Design the fixed axle for the rear pulley of a crawler track. It stands between two walls that are 105 mm apart; measure from the inner wall.

The pulley runs on two bearings with 12 mm bores, which together with their spacer fill 41 to 71 mm. The inner rings need a shoulder of about 16 mm on the inner-wall side. A loose sleeve fills the rest, up to the outer wall. The rings must slide on by hand, because the belt is changed in the field.

To tension the belt, the whole axle moves 14 mm along the walls and is then locked. Each wall has a slot 6.6 mm wide for an M6 screw. Allow for the motor's peak pull in both runs of the belt: 472 N at 56 mm. The place is wet and gritty. Quantity is 600 a year, two in each machine.

The ends do the unusual work here: they are dragged along both walls at every tensioning, in grit. That is why I choose 303 stainless over aluminium. It is also stiffer. The axle is faced and tapped from sawn bar, then turned and passivated.

The first 41 mm are 16 mm thick and form the shoulder. The other 64 mm are 11.99 mm, so the bearings slide on without a press. With the sleeve in place, the outer wall holds the stack together.

As a beam on two supports the axle sees 472 × 56 × 49 / 105 = 12,300 N mm. At 12 mm diameter that is 73 MPa, about a third of the steel's yield, and it bends by about 0.05 mm.

Both ends have M6 threads 15 mm deep. Their drilled holes end well short of the highly stressed middle. The axle is exactly 105 mm long and so sets the distance between the walls.

The model, in CadQuery:

```python
"""Idler axle."""

from math import radians, tan
import cadquery as cq

PITCH = {3: 0.5, 4: 0.7, 5: 0.8, 6: 1, 8: 1.25, 10: 1.5}  # ISO 261 coarse
LEAD_IN = 0.5
SLIP = 0.02  # comes off a shaft that slides into an H7 bore
SKIRT_T = 3
SKIRT_OUT = 322
SKIRT_IN = SKIRT_OUT - SKIRT_T
PLATE_T = 4
PLATE_IN = 210
PLATE_OUT = PLATE_IN + PLATE_T
TRACK_Y = 270
HUB_W = 30
HUB_INNER = TRACK_Y - HUB_W / 2
JOURNAL, SHOULDER, AXLE_TAP = 12, 16, 15
IDLER_AXLE = [(SHOULDER, HUB_INNER - PLATE_OUT), (JOURNAL - SLIP / 2, SKIRT_IN - HUB_INNER)]


def length(steps):
    return sum(step[1] for step in steps)


def core_depth(d, depth):
    return depth + 3 * PITCH[d]


def tapped(d, depth):
    """A drilled hole that ends in the drill's point."""
    core_r = round(d - PITCH[d] + 0.01, 1) / 2
    core_end = core_depth(d, depth)
    return turned([
        (d / 2, 0),
        (d / 2, depth),
        (core_r, depth),
        (core_r, core_end),
        (0, core_end + core_r / tan(radians(59))),
    ])


def stepped(steps):
    """(r, z) along a turned outside, with a lead-in on both ends and on each step of 1 mm or more."""
    points, z = [], 0
    for k, (d, run) in enumerate(steps):
        r = d / 2
        proud = [not 0 <= n < len(steps) or d - steps[n][0] >= 2 for n in (k - 1, k + 1)]
        points += [(r - LEAD_IN, z), (r, z + LEAD_IN)] if proud[0] else [(r, z)]
        z += run
        points += [(r, z - LEAD_IN), (r - LEAD_IN, z)] if proud[1] else [(r, z)]
    return points


def turned(points):
    """Revolves (r, z) about z."""
    profile = [(0, points[0][1]), *points]
    if points[-1][0] > 0:
        profile.append((0, points[-1][1]))
    return cq.Workplane("XZ").polyline(profile).close().revolve(360, (0, 0, 0), (0, 1, 0))


steps = IDLER_AXLE
tap = tapped(6, AXLE_TAP)

result = (
    turned(stepped(steps))
    .cut(tap)
    .cut(tap.mirror("XY").translate((0, 0, length(steps))))
)
```
